Design the outer sleeve by which a hand lifts and presses a dispenser's piston, with 20 N or a 40 N jerk; it also bears the dose scale, 0 to 10 mL in 0.2 mL steps of 2 mm. From its foot as datum, it slides on a 21.5 mm guard tube whose 30.6 mm end ring stands at 119.5 mm, or 19.5 mm at full lift; a piston mount threaded 42 x 1 seats at 146.5 mm, a 48 mm cap rests at 141.5 mm and snaps in 2 mm higher at 44.5 mm across, and a 19 x 13 mm tab, 1.4 mm thick and standing 0.2 mm proud, with two 2.5 mm pegs 10 mm apart and 7 mm above its lower edge, is pressed in at 122 mm. A dose slider, its key 4.8 mm wide, from 6 mm below the screw to 8.5 mm above it, and its inner half 8 mm wide and 5.8 mm deep at the screw, is pinched on the wall with 120 N from 13.5 mm (10 mL) to 103.5 mm (1 mL); steam reaches 121 °C, and 20,000 are made yearly.

Polypropylene bears the steam, and moulding forms slot, scale and thread in one piece.

The 30.8 mm bore leaves only 4.65 mm beside the guard, too little for the slider's inner half. So a flat panel stands 20.5 mm from the axis, with a channel behind it and a 2.8 mm wall. The bore needs 0.5° of draft, which moves the channel's face out by 0.9 mm over the 108 mm slot. The panel leans by the same angle, so the slider pinches an even wall at every dose.

The slot is 5 mm wide and sits 3 mm off centre, which leaves room for 51 sunk ticks beside it. 10 mL lies at the bottom, so on bare ticks a dose can be misread. The figures 0 to 10, in steps of 2 mL, therefore stand above the six long ticks, 2.5 mm high and sunk 0.3 mm like the ticks. The widest, 10, takes 2.5 mm of the 3.9 mm left of the short ticks.

A 22 mm hole in the foot guides the sleeve on the guard, with 0.25 mm a side. The 48 mm head overhangs the barrel by 5.6 mm, so fingers can lift under it. Below its thread the head's bore is 40.6 mm, inside the thread's crests, so the long core draws straight out. Above the head, a lip with a 0.4 mm barb holds the cap.

The model, in FreeCAD:

```python
"""Sleeve."""

import math

import FreeCAD as App
import Part
from FreeCAD import Vector

DRAFT = 0.5
SLOPE = math.tan(math.radians(DRAFT))
GRIP = 0.1  # interference of the press fits
HEAD_THREAD = (42, 1)
STROKE = 100
GUARD_D = 21.5
SLEEVE_D = 36.8
SLEEVE_BORE = 30.8
SLEEVE_FLOOR = 2
FOOT_H = 3
HEAD_D, HEAD_FROM, HEAD_TO, HEAD_CHAMFER, HEAD_THREAD_FROM = 48, 122, 141.5, 4, 134
HEAD_BORE = 40.6  # the bore and the channel's corners lie inside the crests of the head's thread, 40.9 across
LIP_D, LIP_H, BARB, BARB_FROM, BARB_RAMP = 44.4, 5, 0.4, 2.3, 0.6
PANEL_Y, PANEL_W, PANEL_WALL, CHANNEL_W = 20.5, 19.6, 2.8, 15
SLOT_X, SLOT_W, SLOT_FROM, SLOT_TO = 3, 5, 7.5, 115.5
FULL_MARK, DIVISIONS, TICK_X, TICK_W, TICK_DEPTH = 13.5, 50, -1.4, 0.5, 0.3
FIGURE_X = -5.3  # right end of the figures, 0.5 clear of the short ticks
# Each figure is a block 3 wide and 5 high, less these gaps (x, y, width, height), all in tick widths
FIGURE_GAPS = {"0": [(1, 1, 1, 3)], "1": [(-1, -1, 3, 7)], "2": [(-1, 3, 3, 1), (1, 1, 3, 1)], "4": [(1, 3, 1, 3), (-1, -1, 3, 3)],
               "6": [(1, 3, 3, 1), (1, 1, 1, 1)], "8": [(1, 3, 1, 1), (1, 1, 1, 1)]}
TAB_W, TAB_H, TAB_T = 19, 13, 1.2
PEG_D = 2.5
PEG_X = 5
PEG_H = 7
PANEL = App.Placement(Vector(0, -PANEL_Y, 0), App.Rotation(Vector(1, 0, 0), 90 + DRAFT))
Z_AXIS = Vector(0, 0, 1)


def half_section(*points):
    """Half the section of a round piece, from (radius, height)."""
    corners = [Vector(0, -radius, height) for radius, height in points]
    return Part.Face(Part.makePolygon(corners + corners[:1]))


def rounded_face(corners, rounds):
    """A face from its corners; rounds gives a radius for the corners of that number."""
    starts, ends, arcs = list(corners), list(corners), {}
    for i, radius in rounds.items():
        corner = corners[i]
        back = (corners[i - 1] - corner).normalize()
        ahead = (corners[(i + 1) % len(corners)] - corner).normalize()
        half = back.getAngle(ahead) / 2
        starts[i] = corner + back * (radius / math.tan(half))
        ends[i] = corner + ahead * (radius / math.tan(half))
        middle = corner + (back + ahead).normalize() * (radius / math.sin(half) - radius)
        arcs[i] = Part.Arc(starts[i], middle, ends[i]).toShape()
    edges = []
    for i in range(len(corners)):
        edges.append(Part.LineSegment(ends[i - 1], starts[i]).toShape())
        if i in arcs:
            edges.append(arcs[i])
    return Part.Face(Part.Wire(edges))


def panel_box(width, height, depth, x, y, z):
    """A box from its low corner, in the frame of the scale panel: x across, y up, z outwards."""
    return Part.makeBox(width, height, depth, Vector(x, y, z)).transformed(PANEL.toMatrix())


def scale_figure(digit, x, y):
    """A digit of the scale, from its low left corner; its lines are as wide as the ticks."""
    figure = panel_box(3 * TICK_W, 5 * TICK_W, 1, x, y, -TICK_DEPTH)
    for across, up, width, height in FIGURE_GAPS[digit]:
        figure = figure.cut(panel_box(width * TICK_W, height * TICK_W, 2, x + across * TICK_W, y + up * TICK_W, -TICK_DEPTH - 0.5))
    return figure


def sleeve_front(grow, z):
    """The section of the raised scale panel."""
    half = PANEL_W / 2 + grow
    corners = [Vector(-half, -PANEL_Y - grow, z), Vector(half, -PANEL_Y - grow, z),
               Vector(half + 1.5, -10, z), Vector(-half - 1.5, -10, z)]
    return rounded_face(corners, {0: 0.8 + grow, 1: 0.8 + grow})


def tab_outline(play):
    half = TAB_W / 2 + play
    corners = [Vector(-half, 0, -play), Vector(half, 0, -play),
               Vector(half, 0, TAB_H + play), Vector(-half, 0, TAB_H + play)]
    return rounded_face(corners, {2: 1.8 + play, 3: 1.8 + play})


def tab_shell(play, proud):
    """The piece of the head's skin that the front tab fills."""
    base = Vector(0, 0, -1.5 * TAB_H)
    shell = tab_outline(play).extrude(Vector(0, -HEAD_D, 0))
    shell = shell.common(Part.makeCylinder(HEAD_D / 2 + proud, 3 * TAB_H, base))
    return shell.cut(Part.makeCylinder(HEAD_D / 2 - TAB_T, 3 * TAB_H, base))


def sleeve_room():
    """The guide hole, the bore, the head's thread, and the channel for the slider's inner half."""
    hole, bore, head, thread, top = GUARD_D / 2 + 0.25, SLEEVE_BORE / 2, HEAD_BORE / 2, HEAD_THREAD[0] / 2, HEAD_TO + LIP_H
    room = half_section((0, 0), (hole, 0), (hole, SLEEVE_FLOOR), (bore, SLEEVE_FLOOR), (bore + (HEAD_FROM - 4) * SLOPE, HEAD_FROM - 2),
                        (head - 0.1, HEAD_FROM + 2), (head, HEAD_THREAD_FROM), (thread, HEAD_THREAD_FROM), (thread, top),
                        (0, top)).revolve(Vector(), Z_AXIS, 360)
    front = PANEL_WALL - PANEL_Y - SLEEVE_FLOOR * SLOPE
    sections = []
    for height in (0, HEAD_FROM + 1):
        grow = height * SLOPE
        half, z = CHANNEL_W / 2 + grow, SLEEVE_FLOOR + height
        corners = [Vector(-half, front - grow, z), Vector(half, front - grow, z),
                   Vector(half, front + 8 + grow, z), Vector(-half, front + 8 + grow, z)]
        sections.append(rounded_face(corners, {0: 2 + grow, 1: 0.5 + grow}).OuterWire)
    channel = Part.makeLoft(sections, True, True)
    return room.fuse(channel).removeSplitter()


r, head, lip, top = SLEEVE_D / 2, HEAD_D / 2, LIP_D / 2, HEAD_TO + LIP_H

# Foot bead, barrel, head with its snap lip, and the scale panel with its rebated edges
foot = half_section((0, 0), (r + 1.2, 0), (r + 1.2, FOOT_H), (0, FOOT_H)).revolve(Vector(), Z_AXIS, 360)
foot = foot.fuse(sleeve_front(1, 0).extrude(Vector(0, 0, FOOT_H))).removeSplitter()
foot = foot.makeChamfer(0.8, [e for e in foot.Edges if e.BoundBox.ZLength < 0.01])
barrel = half_section((0, 0), (r, 0), (r, HEAD_FROM - HEAD_CHAMFER), (head, HEAD_FROM), (head, HEAD_TO - 0.3), (head - 0.3, HEAD_TO), (lip, HEAD_TO),
                      (lip, HEAD_TO + BARB_FROM), (lip + BARB, HEAD_TO + BARB_FROM + BARB_RAMP), (lip + BARB, HEAD_TO + 3.3), (lip - 0.2, top),
                      (0, top)).revolve(Vector(), Z_AXIS, 360)
panel = sleeve_front(0, 1).extrude(PANEL.Rotation.multVec(Vector(0, HEAD_FROM, 0)))
sleeve = foot.fuse(barrel).fuse(panel).removeSplitter()
sleeve = sleeve.cut(panel_box(PANEL_W, 2 * HEAD_CHAMFER, 5, -PANEL_W / 2, HEAD_FROM - 2 * HEAD_CHAMFER, 0.01))
for x in (-PANEL_W / 2, PANEL_W / 2):
    sleeve = sleeve.cut(panel_box(2.2, SLOT_TO - FOOT_H - 0.5, 1, x - 1.1, FOOT_H + 0.5, -0.8))
sleeve = sleeve.cut(sleeve_room())

# Slot, ticks at every 0.2 mL, and figures at every 2 mL
sleeve = sleeve.cut(panel_box(SLOT_W, SLOT_TO - SLOT_FROM, PANEL_WALL + 2, SLOT_X - SLOT_W / 2, SLOT_FROM, -PANEL_WALL - 1))
ticks = []
for tick in range(DIVISIONS + 1):
    width = 3.4 if tick % 5 else 5 if tick % 10 else 6.8
    ticks.append(panel_box(width, TICK_W, 1, TICK_X - width, FULL_MARK + tick * STROKE / DIVISIONS - TICK_W / 2, -TICK_DEPTH))
    if tick % 10 == 0:
        for place, digit in enumerate(reversed(str((DIVISIONS - tick) // 5))):
            ticks.append(scale_figure(digit, FIGURE_X - (3 + 4 * place) * TICK_W, FULL_MARK + tick * STROKE / DIVISIONS + 1.5 * TICK_W))
sleeve = sleeve.cut(ticks)

# Recess and peg holes for the front tab
sleeve = sleeve.cut(tab_shell(0.1, 1).translated(Vector(0, 0, HEAD_FROM)))
for x in (-PEG_X, PEG_X):
    sleeve = sleeve.cut(Part.makeCylinder((PEG_D - GRIP) / 2, head, Vector(x, 0, HEAD_FROM + PEG_H), Vector(0, -1, 0)))

# A notch at the back, at which a blade levers the cap off
notch = head - lip - 0.2
sleeve = sleeve.cut(Part.makeBox(6, 2 * notch, 3, Vector(-3, head - notch, HEAD_TO - 1.5)))

result = sleeve.removeSplitter()
Part.show(result)
```
